Each robot has two plastic suction feet, and each foot needs a metal contact that reads signals from the skin. That makes twenty contacts a year.

The foot's rim is 9.0 mm inside and 11.8 mm outside. The contact sits in the rim, level with its face. There the rim's outer edge is rounded by 0.3 mm, and the contact's seat opens out by a further 0.1 mm a side as a lead-in. At least 0.5 mm of plastic must remain unbroken outside the contact and its bond line, as that is the air seal. Contact and bond together may be up to 0.8 mm deep.

Suction of 30 kPa draws the skin inward over the opening's edge, and the foot may twist a little while it is loaded. Sweat is always present. A stranded stainless wire, 0.15 mm across, will be welded to the hidden side. Nothing will be ground or polished after the contact has been fitted.

A closed ring gives contact all round, wherever the skin touches best, and has no gap for air to pass. Its bore is 9 mm, equal to the rim's. At 10.4 mm outside, with a 0.1 mm bond line, it leaves 0.6 mm of plastic behind the seat's lead-in. At the face the lead-in takes 0.1 mm of that, so 0.5 mm is left for the seal, measured out to the rim's full diameter. That is the least allowed, with nothing to spare: 0.2 mm of it is flat, and the outer 0.3 mm is the rim's rounding. It is 0.5 mm thick, which leaves room for glue behind it.

The skin is drawn over the inner edge, so that edge has a 0.4 mm radius. The outer edge is only broken by 0.1 mm, to keep the joint with the plastic nearly level.

Stainless steel 316 withstands sweat and can be welded to the wire. Turning from bar makes both diameters and the lip, and twenty rings a year would not pay for a press tool. Tumbling, polishing and passivating follow. They come before fitting, since the face cannot be worked afterwards.

The part in build123d (millimetres):

```python
"""Electrode ring. A closed ring, whose bore rolls over into the face that touches the skin."""

from build123d import *

CUP_BORE = 9
RING_D, RING_T, RING_LIP_R, RING_EDGE_R = 10.4, 0.5, 0.4, 0.1  # the electrode, flush in the rim; the skin is drawn over its lip

with BuildPart() as ring:
    with BuildSketch(Plane.XZ) as section:
        with Locations((CUP_BORE / 2, 0)):
            Rectangle((RING_D - CUP_BORE) / 2, RING_T, align=Align.MIN)
        fillet(section.vertices().sort_by_distance((CUP_BORE / 2, 0))[0], RING_LIP_R)
        fillet(section.vertices().sort_by_distance((RING_D / 2, 0))[0], RING_EDGE_R)
    revolve(axis=Axis.Z)

result = ring.part
```
